This is the rear half of a table-standing prosthetic forearm, and it also anchors the air tubes. Measure from the upright axis at table level: x sideways, y to the rear, z up, in mm.

- Front half: meets at y = 0; 68 wide at the table, 77 at z 60, 64 at the wrist. Its six M3 inserts start at y = -1.5, under recesses at least 6.8 wide, at x ±29.5 for z 34 and 88, and x ±25.5 for z 160. M3x10 screws come from the rear.
- Wrist ring: oval spigot 57 x 41 down to z 170, with a V groove 2 deep at z 176. The ring's outside starts at a slanting plane, through z 186 on the axis and tilted 4 degrees about x and 4 about y.
- Tubes: five, 6 mm, upright, in a row at 7 pitch, centred on y = 12 at z 112. A bar 10 high presses them from the front with two M3x10 screws at x ±21.5, which reach 5 past y = 12.

People will tug the tubes. The arm with its load weighs 0.5 kg. Indoor use; five a year.

Two jobs meet here: closing the shell and holding the tubes. For the second, a saddle grows from the rear wall to y = 12, with five upright grooves of 5.5 mm. A 6 mm tube is squeezed by half a millimetre in them and held by friction. The saddle's underside slopes at 45 degrees, as do the screw bosses, so both print without support when the part stands upright.

PLA printing suits five a year and this closed-in shape. The wall is 2 mm, and 3 at the foot.

Each boss ends in a 6.4 mm pilot, 1.5 high and chamfered, which finds the front half's recess before the screw goes in. The heads sit 3.5 mm behind the joint plane in 6.5 mm counterbores. With the pilot that makes 5 mm of grip, and leaves 5 mm of an M3x10 for the insert. Two 4 mm holes in the saddle take inserts for the clamp bar. A rib inside the top lies in the ring's groove and holds the hand on.

CAD program (build123d, mm):

```python
"""Forearm back."""

import math
from functools import cache
from build123d import *

UP = (Align.CENTER, Align.CENTER, Align.MIN)
DOWN = (Align.CENTER, Align.CENTER, Align.MAX)
PLAY = 0.2  # a side, between printed pieces
SCREW_HOLE = 3.6
SCREW_BORE = 6.5
SCREW_GRIP = 5
INSERT_D = 4
INSERT_HOLE_DEPTH = 7
BOSS_D = 9.5
THUMB_MOUNT = Location((-22, -45.5, 279), (67, 13, 96))
THUMB_TWIST = Rot(0, 0, 85)
DIGITS = {  # only their number counts here: one tube groove for each
    "index": Location((-21, -5, 338), (32, -12, 9)),
    "middle": Location((-0.5, -5, 337.5), (31, -5, 1)),
    "ring": Location((18.5, -4, 333), (16, 18, 0)),
    "little": Location((35.5, -2, 319), (-4, 45, 12)),
    "thumb": THUMB_MOUNT * THUMB_TWIST,
}
FOREARM = [(0, 34, 45), (20, 35.5, 44), (40, 37.5, 42.5), (60, 38.5, 41), (80, 38, 38.5), (100, 36.5, 35), (120, 34, 30), (140, 33, 27), (160, 33, 25.5), (176, 32.5, 24.5), (192, 31.5, 23.5)]
FOREARM_WALL, FOOT_WALL, WALL_TAPER_H = 2, 3, 40  # the wall thickens toward the foot, from WALL_TAPER_H down
SEAM = 0.5
PRY_NOTCH, PRY_Z = 2.5, 78
SCREW_ROWS = [(29.5, 34, 16), (29.5, 88, 14.5), (25.5, 160, 10)]  # half distance, height, and where the counterbore opens to the side
FOREARM_SCREWS = [(side * x, z) for x, z, _ in SCREW_ROWS for side in (-1, 1)]
PILOT_D = 6.4
PILOT_H = 1.5
TUBE_PITCH = 7
CLAMP_Y = 12
CLAMP_Z = 112
CLAMP_H = 10
CLAMP_W = 54
CLAMP_SCREW_X = 21.5
CLAMP_GROOVE = 5.5  # squeezes the 6 mm tube
WRIST_Z, WRIST_SLANT = 186, (4, 4, 0)
RING_TOP, RING_FOOT = 195, 170
RING_SPIGOT = (28.5, 20.5)  # half width and depth
RIB_Z, RIB_DEPTH, RIB_LAND = 176, 2, 1.5


def from_back(x, y, z):
    """A place on a screw's axis, with its z toward the back of the arm."""
    return Location((x, y, z), (-90, 0, 0))


def pilot():
    with BuildPart() as spigot:
        Cylinder(PILOT_D / 2, PILOT_H, align=DOWN)
        chamfer(spigot.edges().sort_by(Axis.Z)[0], 0.4)
    return spigot.part


def screw_hole():
    """Through a pilot and its boss, counterbored from outside."""
    with BuildPart() as hole:
        Cylinder(SCREW_HOLE / 2, 4 * SCREW_GRIP)
        with Locations((0, 0, SCREW_GRIP - PILOT_H)):
            Cylinder(SCREW_BORE / 2, 40, align=UP)
    return hole.part


def oval(rows, less=0):
    """A smooth body through level ellipses: height, half width, half depth."""
    with BuildPart() as body:
        for z, wide, deep in rows:
            with BuildSketch(Plane.XY.offset(z)):
                Ellipse(wide - less, deep - less)
        loft()
    return body.part


def wrist_seam(lift=0):
    return Location((0, 0, WRIST_Z + lift), WRIST_SLANT)


def ring_spigot(grow=0, top=RING_TOP):
    """The ring's oval spigot, with the V groove that the forearm's rib lies in."""
    wide, deep = (size + grow for size in RING_SPIGOT)
    steps = [(RING_FOOT - grow, 0), (RIB_Z - RIB_LAND / 2 - RIB_DEPTH, 0), (RIB_Z - RIB_LAND / 2, RIB_DEPTH), (RIB_Z + RIB_LAND / 2, RIB_DEPTH), (RIB_Z + RIB_LAND / 2 + RIB_DEPTH, 0), (top, 0)]
    with BuildPart() as spigot:
        for z, less in steps:
            with BuildSketch(Plane.XY.offset(z)):
                Ellipse(wide - less, deep - less)
        loft(ruled=True)
    return spigot.part


@cache
def forearm_shell():
    """Both halves of the forearm as one wall, with the seat for the wrist ring."""
    thicker = [(FOOT_WALL - FOREARM_WALL) * max(1 - z / WALL_TAPER_H, 0) for z, _, _ in FOREARM]
    with BuildPart() as room:
        add(oval([(z, wide - more, deep - more) for (z, wide, deep), more in zip(FOREARM, thicker)], FOREARM_WALL))
        for z, more in ((RING_FOOT - PLAY / 2, PLAY / 2), (0, RING_FOOT / 2)):  # a slope leads in under the ring's seat
            with BuildSketch(Plane.XY.offset(z)):
                Ellipse(*(size + more for size in RING_SPIGOT))
        loft(ruled=True, mode=Mode.INTERSECT)
    with BuildPart() as shell:
        add(oval(FOREARM))
        add(room.part, mode=Mode.SUBTRACT)
        add(ring_spigot(grow=PLAY / 2), mode=Mode.SUBTRACT)
        with Locations(wrist_seam(-PLAY)):
            Box(100, 100, 40, align=UP, mode=Mode.SUBTRACT)
        with Locations(*[Location((x, 0, PRY_Z), (45, 0, 0)) for x in (-FOREARM[4][1], FOREARM[4][1])]):
            Box(PRY_NOTCH, PRY_NOTCH, PRY_NOTCH, mode=Mode.SUBTRACT)
    return shell.part


def forearm_bosses(side):
    """Screw bosses on that side of the seam, each on a 45 degree corbel from the wall."""
    with BuildPart() as bosses:
        for x, z in FOREARM_SCREWS:
            out, half = math.copysign(1, x), BOSS_D / 2
            with BuildSketch(Plane.XZ):
                with Locations((x, z)):
                    Circle(half)
                    corner = (-out * half / math.sqrt(2), -half / math.sqrt(2))
                    points = [corner, (corner[0] + out * 15, corner[1] - 15), (corner[0] + out * 15, half), (0, half)]
                    Polygon(*points[:: int(out)], align=None)
            extrude(amount=-side * 40)
        add(oval(FOREARM, FOREARM_WALL / 2), mode=Mode.INTERSECT)
    return bosses.part


def forearm_half(side):
    with BuildPart() as half:
        add(forearm_shell())
        with Locations((0, side * (SEAM / 2 + 25), 0)):
            Box(100, 50, 400, mode=Mode.INTERSECT)
        add(forearm_bosses(side))
    return half.part


def tube_grooves():
    with BuildPart() as grooves:
        with GridLocations(TUBE_PITCH, 1, len(DIGITS), 1):
            Cylinder(CLAMP_GROOVE / 2, 8 * CLAMP_H)
    return grooves.part


with BuildPart() as saddle:  # the tubes are clamped on it
    with BuildSketch(Plane.YZ):
        foot = CLAMP_Z - CLAMP_H / 2
        Polygon((CLAMP_Y, foot), (CLAMP_Y + 30, foot - 30), (CLAMP_Y + 30, foot + CLAMP_H), (CLAMP_Y, foot + CLAMP_H), align=None)
    extrude(amount=CLAMP_W, both=True)
    add(oval(FOREARM, FOREARM_WALL / 2), mode=Mode.INTERSECT)
    with Locations((0, CLAMP_Y, CLAMP_Z)):
        add(tube_grooves(), mode=Mode.SUBTRACT)
with BuildPart() as back:
    add(forearm_half(1))
    add(saddle.part)
    with Locations(*[from_back(x, 0, z) for x, z in FOREARM_SCREWS]):
        add(pilot())
        add(screw_hole(), mode=Mode.SUBTRACT)
    with Locations(*[from_back(side * (x + SCREW_BORE / 2), y, z) for x, z, y in SCREW_ROWS for side in (-1, 1)]):
        Box(SCREW_BORE - 1, SCREW_BORE - 1, 20, align=UP, mode=Mode.SUBTRACT)
    with Locations(*[from_back(x, CLAMP_Y, CLAMP_Z) for x in (-CLAMP_SCREW_X, CLAMP_SCREW_X)]):
        Cylinder(INSERT_D / 2, INSERT_HOLE_DEPTH, align=UP, mode=Mode.SUBTRACT)

result = back.part
```
